Rear wall of a welded head frame. Datum: spindle axis; y to the back of the machine, z up.

- Outline to meet: floor z = −341, roof z = 175; front wall y = −216, leaning in at 45° above z = 110 to y = −151; rear wall y = 150, leaning in at 45° below z = −251 to y = 60. Bends 20 mm outside radius, walls 8 mm.
- An air cylinder, 75 mm square with ports on top, passes through at y = −80, z = −300. Its mounting plate, 136 × 76 mm, bears on the outside with 1,870 N toward the work and takes four M8 screws, 112 × 44 mm apart.
- Service from behind: a pulley of 182 mm on the axis, and brush holders 40 mm wide that reach 128 mm out, along +y and +z.
- The service opening gets a screwed cover.
- 80 a year, the same for both heads.

This plate must be mostly opening and still take the clamp. I cut it from 12 mm S235 by laser, which makes the odd-shaped hatch as cheap as a round one.

The hatch runs from y = −180 to 110 and up to z = 142, so pulley and upper brush holder come straight out. A bulge to y = 132 lets the rear brush holder pass without thinning the whole edge.

An 80 mm slot joins the hatch to the floor. The cylinder goes in with 2.5 mm a side, and its ports have room above. The mounting plate bridges the slot and presses on both flanks. On the longer flank, 935 N at 116 mm gives 108 N·m; on the lowest section, 91 × 12 mm, that is about 50 MPa.

Four M8 threads hold the mounting plate and six M5 the cover, all tapped through, so the piece fits either head turned over.

CAD program (OpenSCAD, mm):

```openscad
// Back plate, drawn flat about the spindle axis: x here is the brief's y, y here is its z, and the thickness runs along z.

$fn = 96;
eps = 0.01;

SKIM = 1;  // taken off a seat after welding
AXIS_Z = 950;
BED_TOP = 525;
PAD_T = 15;
GROUT_T = 5;
RAIL_Z = BED_TOP + GROUT_T + PAD_T;
BLOCK_H = 45;
BASE_Z = RAIL_Z + BLOCK_H - SKIM - AXIS_Z;
BASE_T = 20;
FLOOR_Z = BASE_Z + BASE_T;
PLATE_T = 12;
FRONT_Y = -216;
REAR_Y = 150;
WALL_T = 8;
WALL_R = 12;
ROOF_Z = 175;
SHOULDER = 65;
HAUNCH = 90;
FRONT_LINE = [[FRONT_Y + SHOULDER, ROOF_Z], [FRONT_Y, ROOF_Z - SHOULDER], [FRONT_Y, FLOOR_Z]];
REAR_LINE = [[REAR_Y - HAUNCH, FLOOR_Z], [REAR_Y, FLOOR_Z + HAUNCH], [REAR_Y, ROOF_Z]];
HATCH = [[-180, -220], [110, -220], [110, -60], [132, -40], [132, 40], [110, 60], [110, 142], [-135, 142], [-180, 97]];
HATCH_SCREWS = [for (y = [-194, 128], z = [-228, -80, 94]) [y, z]];
CLAMP_Y = -80;
CLAMP_Z = -300;
CLAMP_PLATE_PITCH = [112, 44];
CLAMP_WAY = 80;

function grid(pitch, at = [0, 0]) =
    [for (i = [-1, 1], j = [-1, 1]) at + [i * pitch.x, j * pitch.y] / 2];

function unit(v) = v / norm(v);

// The arc that rounds the middle one of three points, in an anticlockwise polygon.
function round_corner(line, r, steps = 16) =
    let (
        u = unit(line[0] - line[1]),
        v = unit(line[2] - line[1]),
        half = acos(u * v) / 2,
        centre = line[1] + unit(u + v) * r / sin(half),
        start = atan2(u.x, -u.y),
        sweep = 180 - 2 * half
    )
    [for (i = [0:steps]) let (a = start + sweep * i / steps) centre + r * [cos(a), sin(a)]];

// A polygon, all its corners rounded by r, inner and outer.
module outline(points, r) {
    offset(r = r) offset(r = -2 * r) offset(delta = r) polygon(points);
}

// Round holes.
module holes(points, d) {
    for (p = points) translate(p) circle(d = d);
}

// The outside of a head frame, about the spindle's axis, with two corners rounded to follow a bent sheet.
module frame_section() {
    polygon(concat(
        [FRONT_LINE[0]],
        round_corner(FRONT_LINE, WALL_R + WALL_T),
        [FRONT_LINE[2], REAR_LINE[0]],
        round_corner(REAR_LINE, WALL_R + WALL_T),
        [REAR_LINE[2]]
    ));
}

linear_extrude(height = PLATE_T)
    difference() {
        frame_section();
        outline(HATCH, 15);
        translate([CLAMP_Y - CLAMP_WAY / 2, FLOOR_Z - eps])
            square([CLAMP_WAY, -FLOOR_Z + eps]);
        holes(grid(CLAMP_PLATE_PITCH, [CLAMP_Y, CLAMP_Z]), 8);
        holes(HATCH_SCREWS, 5);
    }
```
